Output gear and shaft for the upright side brush of a robot vacuum. All heights are above the room's floor, in millimetres; the brush hangs below.
- Driving pinion: nylon, 11 teeth, module 0.5, 20°, shift +0.3, axis 16.5 away, teeth from 19.8 to 24.6; ratio 5:1.
- The wheel on that pinion's shaft turns from 24.6 to 27.4 and comes within 2.4 of your axis.
- Gearbox floor: 18 to 19.5, with a bearing hole of 8.15.
- Gearbox lid: 27.7 to 29.5, with a bearing hole of 3.3.
- Brush hub: top face at 16.4, with a square socket of 5.65 down to 11.4. One thread-forming screw, 2.9 × 9.5, holds it from below, its head bearing at 9.5.

The brush turns at 140 rpm; a jam gives 0.1 N m. Grit and hair reach the underside. The owner changes brushes, so the screw must hold again. Yearly need: 100,000.

Gear, journals and square come as one acetal moulding. Acetal slides well in plastic bearings and wears little against a nylon pinion.

The ratio gives 55 teeth with a shift of -0.3. The wheel is 4 wide, from 19.8 to 23.8, below the neighbouring wheel.

That neighbour decides the upper shaft. With only 2.4 of room the shaft is 4.5 across, which leaves 0.15. Above it a journal of 3.2 runs in the lid, and the shoulder between them limits lift to 0.3. The lower journal is 8 across, so the floor bearing is the large one, next to the brush.

Below it a square of 5.5, slightly drafted, drives the hub. A cored hole of 2.3 runs up its middle, and the screw reaches 7.6 into it, point included, to hold through repeated changes. As a tube 5.4 across round a 2.9 screw, the square sees about 3.5 MPa in a jam.

The wheel's upper face is cored to a web of 1.8.

The part in CadQuery (millimetres):

```python
"""Side output gear. z = 0 is the wheel's upper face; +z points to the floor."""

import math
import cadquery as cq

DRAFT = 0.6
PILOT = 2.3


def polar(radius, angle):
    return radius * math.cos(math.radians(angle)), radius * math.sin(math.radians(angle))


PRESSURE_ANGLE, BACKLASH = 20, 0.16  # backlash of a pair, in modules
SIDE_WHEEL = (55, 0.5, -0.3)
HUB_Z = (7, 16.4)
HUB_PEG_Z = 11.4
SQUARE = 5.5
SIDE_Z = (18, 19.5, 27.7, 29.5)  # case: underside, floor, rim, lid
SIDE_GEAR_Z = SIDE_Z[1] + 0.3


def cone(d, z0, z1, draft=DRAFT):
    height = abs(z1 - z0)
    end_radius = d / 2 - height * math.tan(math.radians(draft))
    return cq.Solid.makeCone(d / 2, end_radius, height, cq.Vector(0, 0, z0), cq.Vector(0, 0, z1 - z0))


def tip_radius(gear):
    teeth, module, shift = gear
    return module * (teeth / 2 + shift + (1 if teeth > 16 else 0.9))


def root_radius(gear):
    teeth, module, shift = gear
    return module * (teeth / 2 + shift - 1.25)


def gear_outline(gear):
    """Involute spur teeth, the first one on +x."""
    teeth, module, shift = gear
    angle, tip, root = math.radians(PRESSURE_ANGLE), tip_radius(gear), root_radius(gear)
    base = module * teeth / 2 * math.cos(angle)
    thick = math.pi / 2 + 2 * shift * math.tan(angle) - BACKLASH / 2
    middle = (root + tip) / 2

    def half(r):
        roll = math.acos(min(base / r, 1))
        return math.degrees(thick / teeth + math.tan(angle) - angle - math.tan(roll) + roll)

    def at(r, k, way):
        return polar(r, 360 * k / teeth + way * half(r))

    outline = cq.Workplane("XY").moveTo(*at(root, -1, 1))
    for k in range(teeth):
        outline = (
            outline.lineTo(*at(root, k, -1))
            .threePointArc(at(middle, k, -1), at(tip, k, -1))
            .lineTo(*at(tip, k, 1))
            .threePointArc(at(middle, k, 1), at(root, k, 1))
        )
    return outline.close()


def spur(gear, width, hub):
    """A moulded wheel with an even web: it is cored from its face at z = 0."""
    core = cone(2 * root_radius(gear) - 3, 0, width - 1.8, 3).cut(cone(hub, width, -1, 1))
    return gear_outline(gear).extrude(width).cut(core)


def depth(z):
    return SIDE_GEAR_Z + width - z


width = 4
peg = (
    cq.Workplane("XY", origin=(0, 0, depth(HUB_Z[1])))
    .placeSketch(cq.Sketch().rect(SQUARE, SQUARE).vertices().fillet(0.5))
    .extrude(HUB_Z[1] - HUB_PEG_Z, taper=DRAFT)
)
top = depth(HUB_PEG_Z)

gear = (
    spur(SIDE_WHEEL, width, 7)
    .union(cone(4.5, 0, depth(SIDE_Z[2] - 0.3)))  # its shoulder bears on the lid
    .union(cone(3.2, 0, depth(SIDE_Z[3] - 0.2)))
    .union(cone(8, width, depth(HUB_Z[1])))
    .union(peg)
    # Cored hole for a thread-forming screw, with a lead-in.
    .cut(cone(PILOT, top, 2))
    .cut(cone(PILOT + 0.6, top, top - 0.4, 45))
)

result = gear
```
